- Fills the space between a 24 kV cable's insulation and the leg of its connector, with no air left at either face.
- Datum: the connector's lower end, z = 0, cable axis upward.
- Cable insulation: 31 to 33 mm across, up to 90 °C.
- Connector leg: 42 mm rubber bore. A live screen forms that bore from z = 88 upward.
- Conductive stress cone of silicone rubber, already made: 43 mm outside. Its inner face leaves the 29 mm bore at z = 18 on a 30 mm radius and opens to about 38 mm at its rounded end, z = 37. The sleeve must fill it and bond to it.
- Cable lug: starts at z = 110.
- Voltage: 13.9 kV to earth, 125 kV impulse.
- The fitter pushes it on by hand. 30,000 a year, with other cable sizes to follow.

The sleeve has to stretch over the cable, stay elastic at 90 °C and run out to a thin wedge under the stress cone. Insulating liquid silicone flows into that wedge and bonds there, so it is injected directly onto the cone. A core pin sets the bore, and another cable size needs another pin and a stress cone with its bore to match.

The free bore is 29 mm, which stretches by 2 to 4 mm over the insulation. The free outside is 43 mm. On the cable it grows to √(43² + 31² − 29²) = 44.4 mm, and to 45.8 mm on the largest, so a 42 mm leg squeezes it everywhere below its tapered top edge.

It ends at z = 106, which puts 18 mm inside the live screen and leaves 4 mm to the lug. Between the cone's end and the live screen the outer face is 51 mm long. The top edge is tapered by 1.5 mm over 3 mm and rounded, to lead into the leg.

The part in FreeCAD (millimetres):

```python
"""Adapter sleeve."""

import math

import FreeCAD as App
import Part
from FreeCAD import Vector

CABLE_BORE = 42
ADAPTER_D, ADAPTER_BORE, ADAPTER_L = CABLE_BORE + 1, 29, 106
STRESS_L, STRESS_KNEE, STRESS_R = 37, 23, 30


def profile(*corners):
    """A closed outline through corners (u, v), or (u, v, radius) where it is rounded."""
    points = [Vector(c[0], 0, c[1]) for c in corners]
    starts, ends, arcs = [], [], []
    for i, corner in enumerate(corners):
        p = points[i]
        if len(corner) < 3:
            starts.append(p)
            ends.append(p)
            arcs.append(None)
            continue
        radius = corner[2]
        a = (points[i - 1] - p).normalize()
        b = (points[(i + 1) % len(points)] - p).normalize()
        half = a.getAngle(b) / 2
        setback = radius / math.tan(half)
        start, end = p + a * setback, p + b * setback
        middle = p + (a + b).normalize() * (radius / math.sin(half) - radius)
        starts.append(start)
        ends.append(end)
        arcs.append(Part.Arc(start, middle, end).toShape())

    edges = []
    for i, arc in enumerate(arcs):
        if arc:
            edges.append(arc)
        following = starts[(i + 1) % len(starts)]
        if ends[i].distanceToPoint(following) > 1e-6:
            edges.append(Part.LineSegment(ends[i], following).toShape())
    return Part.Face(Part.Wire(edges))


bore, out = ADAPTER_BORE / 2, ADAPTER_D / 2

# The flare runs out tangentially into the bore at the foot of the sleeve
flare = math.atan2(out - 2.5 - bore, STRESS_L - STRESS_KNEE)
foot = STRESS_KNEE - STRESS_R * math.tan(flare / 2)

section = profile((bore, foot), (bore, STRESS_KNEE, STRESS_R), (out - 2.5, STRESS_L, 1.7), (out, STRESS_L, 1),
                  (out, STRESS_L - 1), (out, ADAPTER_L - 3, 3), (out - 1.5, ADAPTER_L, 1), (bore, ADAPTER_L, 1))
sleeve = section.revolve(Vector(0, 0, 0), Vector(0, 0, 1), 360)

result = sleeve
Part.show(result)
```
